A pump propeller in a pool robot reverses at up to 2,700 rpm but must always push water upward, at least 15 m³/h, so each of its three blades flips over by itself between two stops. The 27 mm hub holds each blade in a radial bearing of 4.7 mm bore from 6.7 mm radius outward; from 6.7 to 9.8 mm there is a pocket of 5.6 mm radius below the bearing's axis, closed on top by a flat plate in the plane of that axis. The duct round it is 65 mm across, and fixed vanes lie 22.5 mm above the axis. The water is chlorinated and carries fine grit, and we need 30,000 a year.

For the water to flip the blade, the hinge must lie at its leading edge. The trunnion, 4.4 mm thick, is set there, with only 1.6 mm of blade ahead of it and 20 mm behind. On reversal the water swings the tail over the top. Upright, the tail reaches 20 mm and passes 2.5 mm under the vanes.

A finger at the root, 2.6 mm wide and 5.4 mm in radius, is a sector of 56°. Its two flanks meet the flat plate in turn and stop the blade at 28° either way. The finger is wider than the bearing, so it also holds the blade in against centrifugal force.

At 22.5 mm radius, 28° gives 6.4 × tan 28° = 3.4 m/s of advance. The target needs 1.5 m/s through the duct. The tip is curved to keep about 1.4 mm from the duct at that pitch.

The section is the same on both faces, up to 3.15 mm thick and 1 mm at the tail, so it pumps equally in both senses. It is moulded in glass-filled polypropylene, parted in its middle plane.

The model, in CadQuery:

```python
"""Blade. x runs outward along its trunnion and y along its chord. The finger at its root stops it against the flat plate over the hub's pocket."""

import math
import cadquery as cq

PROP_R = 31.2
PROP_HUB_R = 13.5
PITCH = 28
CHORD = 20
TRUNNION_D = 4.4
FINGER_R = 5.4
FINGER_X = (7, 9.6)


def tan(angle):
    return math.tan(math.radians(angle))


def polar(r, angle):
    return r * math.cos(math.radians(angle)), r * math.sin(math.radians(angle))


root, nose = PROP_HUB_R + 0.3, -1.6
tip = lambda y: (math.sqrt(PROP_R ** 2 - polar(y, PITCH)[0] ** 2) - 0.15, y)

outline = (
    cq.Workplane("XY")
    .moveTo(root, nose)
    .lineTo(*tip(nose))
    .threePointArc(tip(CHORD / 2), tip(CHORD))
    .threePointArc((root + 5, CHORD - 2), (root, CHORD - 7))
    .close()
    .extrude(2, both=True)
)
section = (
    cq.Workplane("YZ", origin=(root - 1, 0, 0))
    .moveTo(nose, 0.5)
    .threePointArc((0.5, 1.4), (3, 1.5))
    .lineTo(CHORD + 1, 0.45)
    .lineTo(CHORD + 1, -0.45)
    .lineTo(3, -1.5)
    .threePointArc((0.5, -1.4), (nose, -0.5))
    .close()
    .extrude(PROP_R + 1 - (root - 1))
)
trunnion = (
    cq.Workplane("XY")
    .moveTo(FINGER_X[0], 0)
    .lineTo(FINGER_X[0], TRUNNION_D / 2)
    .lineTo(root + 1, TRUNNION_D / 2)
    .lineTo(root + 11, TRUNNION_D / 2 - 10 * tan(6))
    .lineTo(root + 11, 0)
    .close()
    .revolve(360, (0, 0, 0), (1, 0, 0))
)
finger = (
    cq.Workplane("YZ", origin=(FINGER_X[0], 0, 0))
    .lineTo(*polar(FINGER_R, 180 - PITCH))
    .threePointArc((-FINGER_R, 0), polar(FINGER_R, 180 + PITCH))
    .close()
    .extrude(FINGER_X[1] - FINGER_X[0])
)

result = outline.intersect(section).union(trunnion).union(finger)
```
